Please design the plain bearing for our boom's main hinge. Two sit in one steel sleeve, one pressed in from each end, so we need 24 a year, plus spares.

- Sleeve: bored to 75.00 mm, 120 mm long. Grease enters at its middle and needs a chamber there.
- Pin: 64.92 mm diameter, hardened and chromed.
- Between the sleeve's end face and the turret's thrust face there is 3.5 mm. The bearing must also take side thrust there, with 0.5 mm of play.
- A rubber dust seal, 83.2 mm in free bore, is to sit stretched round the part in that gap, by about 2 mm.

The hinge swings through 95° at about 20°/s, with dust all round. Together the two bearings take up to 250 kN across the pin. Our fitters must be able to press them out and in.

The pin is hard and the motion slow, so I choose phosphor bronze, greased. Each bush takes 125 kN. At 40 mm long the pressure is 125,000 / (65 × 40) = 48 MPa, and 40 mm stays free between the two bushes for grease.

A lip 3 mm thick takes the side thrust and leaves the 0.5 mm of play. Its diameter of 85 mm stretches the seal by 1.8 mm.

The seat is turned to 75.09 mm, a press fit of 0.09 mm in the sleeve. Pressing closes the bore by about as much, so I turn that to 65.09 mm. It ends near 65.00 mm, which gives the pin 0.08 mm of play without reaming after a change on site.

Seat and bore are turned in one chucking, to run true to each other. The inner end tapers by 1 mm in diameter over its last 2 mm, so that the bush starts straight.

The part in CadQuery (millimetres):

```python
"""Foot bush."""

import cadquery as cq

PRESS = 0.09
PIN, BIG_PIN, FOOT_PIN = 40, 50, 65
BUSH_D = {PIN: 48, BIG_PIN: 60, FOOT_PIN: 75}
BUSH_L = 40
BUSH_LIP = 3
LIP_WIDTH = 5


def turned(profile):
    """Revolves (diameter, z) points about z."""
    points = [(d / 2, z) for d, z in profile]
    return cq.Workplane("XZ").polyline(points).close().revolve(360, (0, 0), (0, 1))


pin = FOOT_PIN
seat = BUSH_D[FOOT_PIN]
length = BUSH_L

lip, d, bore = seat + 2 * LIP_WIDTH, seat + PRESS, pin + PRESS
result = turned([(bore + 1, -BUSH_LIP), (lip - 1, -BUSH_LIP), (lip, 0.5 - BUSH_LIP), (lip, 0), (d, 0), (d, length - 2), (d - 1, length),
                 (bore + 1, length), (bore, length - 0.5), (bore, 0.5 - BUSH_LIP)])
```
